A slowly turning disc takes bran with live mites from a hopper in nine round cells, 16 mm wide on a 52 mm radius, and drops it through two 20 mm ports on the same radius. Over each port something must level the full cells without pinching a mite, and keep the hopper's bran from running straight through. The disc's top lies 0.1 mm below a fixed rim that spans radii 65.4 to 76.3 mm; two M3 threads in the rim, at 70.5 mm and 14 degrees to each side of the port, also hold a 2 mm steel cover 60 degrees wide on top. A stirrer sweeps 4.9 mm above the rim. Staff take the parts out by hand for cleaning.

A rigid edge would shear whatever stands out of a cell, so the levelling edge must give way. Silicone sheet, 1.5 mm thick, does that, washes clean and is simply cut to shape. With the cover it takes 3.5 of the 4.9 mm under the stirrer.

The piece is a sector from 35 to 75.3 mm radius, so it bridges the cells and rests on the rim. A cell begins to open into the port when its centre is 20 degrees away, and its far edge is then at 29 degrees. The sector reaches 36 degrees to each side, so every cell is shut off from the hopper before it empties. The last 6 degrees stand out past the steel cover as a free lip, about 5 mm long, that bends over the bran.

Two 3.4 mm holes take the screws, and the corners are rounded to 2 mm.

CAD program (CadQuery, mm):

```python
"""Wiper. Stands out past the shield and strikes off each cell without pinching the mites."""

from math import cos, radians, sin
import cadquery as cq

CLEAR = {3: 3.4, 4: 4.5, 5: 5.5, 6: 6.6, 8: 9}  # clearance holes
HOPPER_D = 160
HOPPER_WALL = 3
HOPPER_BORE = HOPPER_D - 2 * HOPPER_WALL
FLOOR_D = HOPPER_BORE - 1.4
WIPER_T = 1.5
SHIELD_SCREW_R = 70.5
SHIELD_SCREW_TURN = 14


def polar(radius, degrees):
    return radius * cos(radians(degrees)), radius * sin(radians(degrees))


SHIELD_HOLES = [polar(SHIELD_SCREW_R, s * SHIELD_SCREW_TURN) for s in (-1, 1)]
inner = 35
half_turn = 36
thickness = WIPER_T

outer = FLOOR_D / 2 - 1
cover = (
    cq.Workplane("XY")
    .moveTo(*polar(inner, -half_turn))
    .lineTo(*polar(outer, -half_turn))
    .threePointArc((outer, 0), polar(outer, half_turn))
    .lineTo(*polar(inner, half_turn))
    .threePointArc((inner, 0), polar(inner, -half_turn))
    .close()
    .extrude(thickness)
    .edges("|Z")
    .fillet(2)
    .faces(">Z")
    .workplane(origin=(0, 0, 0))
    .pushPoints(SHIELD_HOLES)
    .hole(CLEAR[3])
)

result = cover
```
